Under the thin lid of a field robot run two parallel steel beams, 30 mm high, with their inner faces 470 mm apart; this part bridges them, level with their tops, so that the lid doesn't sag under a sprayer tank. The load is 30 kg at mid-span, tripled for bumps, and it arrives through 2 mm sheet and a foam strip. Screws for the tank come up from below in two lines, 60 mm to each side of the part's centre line, with washers 16 mm across, and must stay within reach; the space is damp, and two parts are needed a year.

Tripled, 30 kg is 883 N, which bends a 470 mm span with 883 x 0.47 / 4 = 104 Nm. Square S235 tube, 30 x 3, takes that at about 45 MPa, worked out at mid-span through the vent hole, and sags about a quarter of a millimetre. The 30 mm height matches the beams, so both top and bottom lie flush.

The tube is sawn square to 470 mm and welded between the beams' faces. That closes both ends, so a 4.5 mm hole in the underside lets the hot air out during welding. Bare S235 rusts in the damp, so the bar is painted together with the frame once it is welded in. The paint doesn't reach the inside, so the hole is then stopped with sealant to keep the damp out. At 30 mm wide the bar leaves 37 mm between its side and the edge of each washer, enough for a tool.

The model, in build123d:

```python
"""Deck bar."""

import math
from functools import cache
from build123d import *

TUBE, TUBE_WALL = 30, 3  # frame
DECK_BEAM_X = 250
DECK_BAR = 2 * DECK_BEAM_X - TUBE  # under the sprayer
UP = (0, 0, 1)
ON_BASE = (Align.CENTER, Align.CENTER, Align.MIN)


def pins(d, spots, way, length, mode=Mode.ADD):
    with Locations(*[Plane(p, z_dir=way) for p in spots]):
        Cylinder(d / 2, length, align=ON_BASE, mode=mode)


def holes(d, spots, way, depth):
    pins(d, spots, way, depth, Mode.SUBTRACT)


def box_tube(length, size=TUBE, mitre=0):
    """Square tube along x; a mitre makes its +y side the longer."""
    with BuildSketch(Plane.YZ) as section:
        RectangleRounded(size, size, TUBE_WALL)
        Rectangle(size - 2 * TUBE_WALL, size - 2 * TUBE_WALL, mode=Mode.SUBTRACT)
    extrude(section.sketch, length / 2 + size, both=True)
    for end in (-1, 1):
        split(bisect_by=Plane((end * length / 2, 0, 0), z_dir=(-end, math.tan(math.radians(mitre)), 0)))


def vented_tube(length):
    box_tube(length)
    holes(4.5, [(0, 0, -TUBE / 2)], UP, TUBE_WALL)  # vent for welding


@cache
def make_deck_bar():
    with BuildPart() as bar:
        vented_tube(DECK_BAR)
    return bar.part


result = make_deck_bar()
```
